At the back of an outdoor robot, 420 mm above the road, a 320 mm wide sensor unit watches the ground behind, and this part is its front, top and back. Measured from the middle of its floor's rear edge (x forward, z up), the floor is 98 mm deep, and its end walls reach z 85 and lean back, to x −21 and 19 at the top. Two M18 ultrasonic sensors at y ±130 and two lamps with 22 mm bodies at y ±76, all at z 44, look backward and slightly down; a lidar's shelf, 68 mm wide and 3 mm thick, comes out at floor level, and its two 15 mm cable plugs, 24 mm apart at z 24, must be drawn out through the back. Rain, sun and knocks reach it, and 200 are made a year.

Rain lies on the top, so I want no seam there. One sheet of 2 mm aluminium 5052-H32 is laser-cut and folded twice, with 4 mm inside radius, into front, top and back. It is welded to the floor's rear edge and to the end walls, and then powder-coated. The front's foot stands about 3 mm clear of the floor's front edge and isn't welded there; the end walls hold it.

The back overhangs: it lies 22 mm further out at the top than at the foot, a lean of 14°. Lamps and sensors in plain holes therefore look down at the ground without wedges, and water from the top edge can drip clear of the joint at the floor. The front slopes back at about 45°.

The holes are 18.5 and 22.5 mm. A notch 70 mm wide lets the lidar's shelf through. Above it, a window of 50 × 24 mm passes both plugs side by side, which together take 39 mm.

CAD program (build123d, mm):

```python
"""Sensor cowl. x is measured from the robot's middle: the floor's rear edge lies at x -266, z 0."""

import math
from build123d import *

CONTROL_HOLE = 22.5
UNIT_W, UNIT_H, COWL_T, COWL_BEND, COWL_BASE_T = 320, 87, 2, 4, 3
UNIT_FOOT, UNIT_TOP = (-268, -158), (-290, -246)
LIDAR_W = 60
LIDAR_PLUG_UP = 24
PLUG_WINDOW = (50, 24, 8)  # the plugs are screwed on in the open, and go in through it with the lidar
REAR_SONAR_Y = 130
DECK_LAMP_Y = 76
UNIT_MIDDLE = 44
SONAR_D = 18
HIGH = (Align.CENTER, Align.CENTER, Align.MAX)
SIDES = (1, -1)


def sin(degrees):
    return math.sin(math.radians(degrees))


def cos(degrees):
    return math.cos(math.radians(degrees))


def outline(corners, plane=Plane.XY):
    """A polygon; a corner's third number is its radius."""
    area = sum(a[0] * b[1] - a[1] * b[0] for a, b in zip(corners, [*corners[1:], corners[0]]))
    with BuildSketch(plane) as sketch:
        Polygon(*[c[:2] for c in (corners if area > 0 else corners[::-1])], align=None)
        for x, y, radius in (c for c in corners if len(c) > 2):
            fillet(sketch.vertices().sort_by_distance((x, y, 0))[0], radius)
    return sketch.sketch


def bent_section(line, thickness, radius):
    """The edge of a bent sheet in the XZ plane: the metal lies left of the line."""
    points = [Vector(*p) for p in line]
    ways = [(b - a).normalized() for a, b in zip(points, points[1:])]
    near, far = [], []
    for point, before, after in zip(points, [ways[0], *ways], [*ways, ways[-1]]):
        other = point + Vector(-before.Y - after.Y, before.X + after.X) * (thickness / (1 + before.dot(after)))
        turn = before.cross(after).Z
        near.append((point.X, point.Y, radius + thickness * (turn > 0))[: 3 if abs(turn) > 1e-6 else 2])
        far.append((other.X, other.Y, radius + thickness * (turn < 0))[: 3 if abs(turn) > 1e-6 else 2])
    return outline(near + far[::-1], Plane.XZ)


def holes(places, diameter, depth):
    """Holes that go down the z of each place."""
    with Locations(*places):
        Cylinder(diameter / 2, depth, align=HIGH, mode=Mode.SUBTRACT)


def facing(at, turn, rise):
    """A place whose z points so many degrees round from +x, and so many above level; its x is level."""
    return Plane(at, x_dir=(-sin(turn), cos(turn), 0), z_dir=(cos(rise) * cos(turn), cos(rise) * sin(turn), sin(rise))).location


UNIT_LEAN = math.degrees(math.atan((UNIT_TOP[0] - UNIT_FOOT[0]) / UNIT_H))


def unit_edge(end, z):
    """Where the unit's back (0) or front (1) lies at that height."""
    return UNIT_FOOT[end] + (UNIT_TOP[end] - UNIT_FOOT[end]) * z / UNIT_H


def on_unit(y, z):
    return facing((unit_edge(0, z), y, z), 180, UNIT_LEAN)


COWL_LINE = [(unit_edge(end, z), z) for end, z in ((1, COWL_T), (1, UNIT_H), (0, UNIT_H), (0, 0.5))]
REAR_SONARS, DECK_LAMPS = ([on_unit(side * y, UNIT_MIDDLE) for side in SIDES] for y in (REAR_SONAR_Y, DECK_LAMP_Y))

with BuildPart() as cowl:
    extrude(bent_section(COWL_LINE, COWL_T, COWL_BEND), UNIT_W / 2, both=True)
    with Locations(on_unit(0, 0)):  # for the lidar's shelf
        Box(LIDAR_W + 10, 2 * COWL_BASE_T + 3, 3 * COWL_T, mode=Mode.SUBTRACT)
    with BuildSketch(on_unit(0, LIDAR_PLUG_UP)):
        RectangleRounded(*PLUG_WINDOW)
    extrude(amount=-COWL_T, mode=Mode.SUBTRACT)
    holes(REAR_SONARS, SONAR_D + 0.5, COWL_T)
    holes(DECK_LAMPS, CONTROL_HOLE, COWL_T)

result = cowl.part
```
